- What it does: spreads one leg's load on the seabed, or on a steel deck.
- Mates with: a vertical stainless rod whose end is 21 mm across, with an M12 thread 21 mm deep and spanner flats. It must come off with hand tools.
- Datum: the rod's axis and the rod's end face. The ground is to be 38 mm below that face.
- Overhead: with the leg drawn in, ballast plates hang 5 mm below the rod's end face, from 43 mm off the axis outward.
- On soft mud: 45 N for minutes at a time, without sinking far.
- On deck: 1000 N, perhaps all on one edge.
- Sea water and grit, no upkeep.
- Quantity: eight a year.

Mud decides the diameter. At 90 mm the sole has 6362 mm², so 45 N presses with 7 kPa, which even soft silt should bear; a trial will show.

The deck decides the section. If 1000 N lands on the rim, the moment at the neck is 45,000 N mm, and a 22 mm neck takes it at about 50 MPa, even between its spanner flats. The disc is 5 mm thick at the rim and rises to 14 mm near the neck, thick where it bends and light at the edge. The slope also sheds silt, and the whole disc stays well below the ballast plates.

It is turned in one piece from 316 bar. A welded disc would leave a crevice. The M12 stud is 18 mm long, with a relief so the neck's shoulder pulls up square; drawn to 10 kN, the joint can't tip. Two flats, 18 mm apart, at the top of the neck take a spanner. Stud and rod are both stainless, and screwed together dry they may gall and never part. So the thread takes medium-strength thread locker, which eases it in, keeps the foot on and still yields to two spanners.

The part in build123d (millimetres):

```python
"""Foot. z = 0 is the ground; the rod's end face lies at z = FOOT_H, and the stud points up."""

from build123d import *

UP = (Align.CENTER, Align.CENTER, Align.MIN)
SIDES = (1, -1)
ROD = 22
STUD = 18
FLATS = 18
FLATS_LEN = 12
FOOT_D, FOOT_H = 90, 38
FOOT_OUT = [(FOOT_D / 2 - 1.5, 0), (FOOT_D / 2, 1.5), (FOOT_D / 2, 5), (20, 14), (11, 16, 5), (11, FOOT_H - 0.5), (10.5, FOOT_H), (6, FOOT_H), (6, FOOT_H + STUD - 1.2), (4.8, FOOT_H + STUD)]
FOOT_RELIEF = (FOOT_H, 4, 9.4)


def outline(points, plane=Plane.XY):
    """A polygon; a third number rounds its corner."""
    with BuildSketch(plane) as sketch:
        with BuildLine():
            Polyline(*[p[:2] for p in points], close=True)
        make_face()
        for x, y, r in (p for p in points if len(p) > 2):
            fillet(sketch.vertices().sort_by_distance((x, y, 0))[0], r)
    return sketch.sketch


def section(outside, inside=None):
    """Half the section of a turned piece, from radii and heights that both run upward."""
    inside = inside or [(0, outside[0][1]), (0, outside[-1][1])]
    return outline(outside + inside[::-1], Plane.XZ)


def groove(start, width, root, rim=60):
    return outline([(root / 2, start), (rim, start), (rim, start + width), (root / 2, start + width)], Plane.XZ)


def spanner_flats(z):
    with Locations(*[(0, s * (FLATS + 5) / 2, z) for s in SIDES]):
        Box(ROD, 5, FLATS_LEN, align=UP, mode=Mode.SUBTRACT)


with BuildPart() as foot:
    revolve(section(FOOT_OUT))
    revolve(groove(*FOOT_RELIEF), mode=Mode.SUBTRACT)
    spanner_flats(FOOT_H - FLATS_LEN)

result = foot.part
```
